- Upright that holds a wire feeder and its valve block behind a robot's elbow.
- Datum: elbow axis x=y=0, y up, x to the rear.
- Foot: stands on a sloping 8 mm steel arm, from (140, −59) to (189, −48).
- Feeder: two M8 screws at (74, 116) and (124, 105), each in an insulating bush with a 12 mm spigot. The feeder is live at welding voltage, and a 4 mm insulating pad lies between it and this piece, which is earthed.
- Valve block: 28 × 70 mm, two M4 screws at (166, 24) and (166, −32).
- The elbow, 74 mm in radius, and its cables need the space ahead of x=140 below y=80.
- Load: about 150 N in the plane of the arm's swing, at (121, 161), 40 mm to one side.
- 800 a year.

The feeder's screws lie up to 66 mm ahead of the foot, and the elbow's cables fill the corner between. That calls for an upright with a bar reaching forward at the top. As one flat plate it needs no joint: 8 mm S235, laser cut and then welded to the arm.

The upright is about 48 mm wide, which backs the 28 mm valve block. Its two M4 holes are tapped straight into the plate, with 8 mm of thread.

The holes for the feeder are 12.4 mm, so the bushes pass and no live screw touches the post.

At the foot, 150 N about 215 mm up gives 32 N m in the plate's strong direction, or 10 MPa. With that level load the 40 mm offset twists the plate with 6 N m, about 6 MPa in shear; when the load lies along the upright, the same 6 N m bends the plate across instead, about 11 MPa. Strength is ample, and the thickness serves against shaking. The outer corners are rounded to 8 mm.

The part in build123d (millimetres):

```python
"""Feeder post."""

import math
from dataclasses import dataclass
from build123d import *

PITCH = {3: 0.5, 4: 0.7, 5: 0.8, 6: 1, 8: 1.25, 10: 1.5, 12: 1, 16: 2, 32: 1.5, 36: 1.5}  # coarse; only M12, M32 and M36 are fine
BEND_K = 0.43  # neutral layer on the brake
AUXILIARY_AT = (5, -75, 4)
FEEDER_AT = (77, 246)
FEEDER_TILT = -24
FEEDER_SCREWS = [(50, -120), (100, -110)]
POST_T = 8
FEEDER_ARM_T = 8
FEEDER_ARM_BEND = (68, 13)
BOLT_BUSH = (12, 20, 4)
VALVE_AT, VALVE_SCREWS = (166, -4), 56
THICK_BEND_R = 12  # inside radius in 8 mm plate
WAYS = {"+X": Vector(1, 0, 0), "-X": Vector(-1, 0, 0), "+Y": Vector(0, 1, 0), "-Y": Vector(0, -1, 0), "+Z": Vector(0, 0, 1), "-Z": Vector(0, 0, -1)}
ORIGIN = (0, 0, 0)


def plane(at, up):
    return Plane(origin=at, x_dir=WAYS["+Y" if up[1] == "X" else "+X"], z_dir=WAYS[up])


def seat(at, up, turn=0):
    return plane(at, up).location * Rot(0, 0, turn)


def polar(r, angle):
    return r * math.cos(math.radians(angle)), r * math.sin(math.radians(angle))


def ring(at, up, d, count, start=0):
    """A bolt circle."""
    return [plane(at, up).from_local_coords(polar(d / 2, start + 360 * k / count)) for k in range(count)]


def contour(circles, inset=0):
    """An outline of arcs (x, y, r), anticlockwise, joined by their tangents; a negative radius is a hollow."""
    arcs = [(Vector(x, y), r - inset) for x, y, r in circles]
    if len(arcs) == 1:
        with BuildSketch() as disc:
            with Locations(arcs[0][0]):
                Circle(arcs[0][1])
        return disc.sketch
    tangents = []
    for (a, ra), (b, rb) in zip(arcs, arcs[1:] + arcs[:1]):
        heading = math.atan2((b - a).Y, (b - a).X) + math.asin((ra - rb) / (b - a).length)
        outward = Vector(math.sin(heading), -math.cos(heading))
        tangents.append((a + outward * ra, b + outward * rb))
    with BuildSketch() as outline:
        with BuildLine():
            for (start, end), (following, _) in zip(tangents, tangents[1:] + tangents[:1]):
                Line(start, end)
                TangentArc(end, following, tangent=end - start)
        make_face()
    return outline.sketch


def oblong(size, r, at=(0, 0)):
    """The corner arcs of a rounded rectangle."""
    return [(at[0] + i * (size[0] / 2 - r), at[1] + j * (size[1] / 2 - r), r) for i, j in ((-1, -1), (1, -1), (1, 1), (-1, 1))]


def slab(circles, levels, on=Plane.XY):
    """An outline lofted through levels (height, inset): draft and chamfers of a cast body."""
    with BuildPart() as body:
        for height, inset in levels:
            with BuildSketch(on.offset(height)):
                add(contour(circles, inset))
        loft(ruled=True)
    return body.part


def broken(profile):
    """The corners (r, z) of a half section that is given as (diameter, z) or (diameter, z, chamfer)."""
    points, corners = [Vector(p[0] / 2, p[1]) for p in profile], []
    for k, (given, point) in enumerate(zip(profile, points)):
        ends = [point + (other - point).normalized() * given[2] for other in (points[k - 1], points[(k + 1) % len(points)])] if len(given) > 2 else [point]
        corners += [(end.X, end.Y) for end in ends]
    return corners


def turned(profile, at=ORIGIN, up="+Z"):
    """A half section revolved about an axis."""
    on = plane(at, up)
    with BuildPart() as body:
        with BuildSketch(Plane(on.origin, on.x_dir, -on.y_dir)):
            with BuildLine():
                Polyline(*broken(profile), close=True)
            make_face()
        revolve(axis=Axis(on.origin, on.z_dir))
    return body.part


def block(size, r, z0, z1, at=ORIGIN, up="+Z", draft=0):
    """A rounded block of that size at z1 that widens toward z0 by its draft."""
    return slab(oblong(size, r), [(z0, -abs(z1 - z0) * math.tan(math.radians(draft))), (z1, 0)], plane(at, up))


def past_bend(thickness, radius, x, angle):
    """Where the flat's frame lies for what is beyond a bend."""
    allowance = math.radians(abs(angle)) * (radius + BEND_K * thickness)
    pivot = Vector(x - allowance / 2, 0, thickness + radius if angle > 0 else -radius)
    return Pos(pivot) * Rot(0, -angle, 0) * Pos(-pivot) * Pos(-allowance, 0, 0)


DRILL_POINT, JOBBER_POINT = 0.18, 0.3  # of the diameter: at 140 degrees, and at 118 on the drill press and before a reamer


@dataclass
class Cut:
    kind: str  # face, pocket, slot and track (as wide as their mill), slit (sawn), bore, spot (flat-bottomed), drill, ream, tap or edge (a chamfer)
    name: str
    up: str  # the side that the tool comes from
    spots: list  # on the face where it starts
    size: object  # diameter, thread, or (length, width)
    depth: float = 0
    over: float = 0  # stock that may stand above the spots
    cored: float = 0  # diameter that is open already
    island: float = 0  # diameter of a spigot that stays
    fit: bool = False  # H7, with a lead-in
    through: bool = False
    r: float = 0  # a pocket's corners
    tilt: Location = None  # of the drill jig, for holes that are slanted
    point: float = DRILL_POINT
    path: list = None  # the outline that a track or an edge follows
    mouth: bool = False  # the edge is that of an opening
    short: float = 1  # a reamer stops so far short of the drill's cone

    def seats(self):
        return [(self.tilt or Location()) * seat(spot, self.up) for spot in self.spots]


LEAD_IN = 0.6


def tap_drill(thread):
    return round(thread - PITCH[thread] + 0.001, 1)


def ream_drill(d):
    return round(d - 0.1, 1)


def cutter(cut):
    """What a feature takes away, at the origin."""
    d, low, top = cut.size, -cut.depth, cut.over
    if cut.kind in ("face", "pocket"):
        return block(cut.size, cut.r or 0.5, low, top)
    if cut.kind in ("slot", "slit"):
        with BuildPart() as slot:
            with BuildSketch(Plane.XY.offset(low)):
                SlotOverall(max(d), min(d), rotation=90 * (d[1] > d[0]))
            extrude(amount=top - low)
        return slot.part
    if cut.kind == "track":
        with BuildPart() as track:
            with BuildSketch(Plane.XY.offset(low)):
                add(contour(cut.path, -d / 2))
                add(contour(cut.path, d / 2), mode=Mode.SUBTRACT)
            extrude(amount=top - low)
        return track.part
    if cut.kind == "edge":
        side = -1 if cut.mouth else 1
        tip = side * (d + low)
        bevel, wall = slab(cut.path, [(low, tip), (top, side * (d + top))]), slab(cut.path, [(low, tip - side * d), (top, tip - side * d)])
        with BuildPart() as edge:
            add(bevel if cut.mouth else wall)
            add(wall if cut.mouth else bevel, mode=Mode.SUBTRACT)
        return edge.part
    if cut.kind == "tap" and not cut.through:
        core, end = tap_drill(d), low - 3 * PITCH[d]
        return turned([(0, top), (d, top), (d, low), (core, low), (core, end), (0, end - DRILL_POINT * core)])
    if cut.kind == "ream" and not cut.through:
        core, end = ream_drill(d), low - cut.short
        return turned([(0, top), (d, top), (d, low), (core, low), (core, end), (0, end - JOBBER_POINT * core)])
    if cut.island:
        return turned([(cut.island - 2 * LEAD_IN, top), (d, top), (d, low), (cut.island, low), (cut.island, -LEAD_IN)])
    mouth = [(d + 2 * LEAD_IN, 0), (d, -LEAD_IN)] if cut.fit else [(d, top)]
    return turned([(0, mouth[0][1]), *mouth, (d, low), (0, low - cut.point * d * (cut.kind == "drill" and not cut.through))])


def machine(cuts):
    """Cuts the features into the part being built."""
    if cuts:
        add([place * tool for cut in cuts for tool in cutter(cut).solids() for place in cut.seats()], mode=Mode.SUBTRACT)


def pierce(spots, d):
    """Round holes in the sketch being built."""
    with Locations(*spots):
        Circle(d / 2, mode=Mode.SUBTRACT)


FEEDER_ARM = seat(AUXILIARY_AT, "+Y") * Pos(0, 0, -FEEDER_ARM_T)
ON_FEEDER = Pos(FEEDER_AT) * Rot(0, 0, FEEDER_TILT)


def feeder_screws(z):
    return [(ON_FEEDER * Pos(x, y, z)).position for x, y in FEEDER_SCREWS]


def valve_screws(z):
    return ring((*VALVE_AT, z), "+Z", VALVE_SCREWS, 2, 90)


def feeder_post_flat():
    slope = FEEDER_ARM * past_bend(FEEDER_ARM_T, THICK_BEND_R, *FEEDER_ARM_BEND)
    foot = [tuple((slope * Pos(x, 0, FEEDER_ARM_T)).position)[:2] for x in (138, 188)]
    with BuildSketch() as flat:
        Polygon(*foot, (192, 40), (180, 100), (140, 136), (60, 140), (50, 100), (146, 88), align=None)
        fillet(flat.vertices().filter_by(lambda v: v.Y > 0), 8)
        pierce(feeder_screws(0), BOLT_BUSH[0] + 0.4)
    return flat.sketch


def feeder_post_cuts():
    return [Cut("tap", "valve block screws", "+Z", valve_screws(POST_T), 4, POST_T, through=True)]


flat = feeder_post_flat()
thickness = POST_T
cuts = feeder_post_cuts()

with BuildPart() as part:
    extrude(flat, thickness, dir=(0, 0, 1))
    machine(cuts)

result = part.part
```
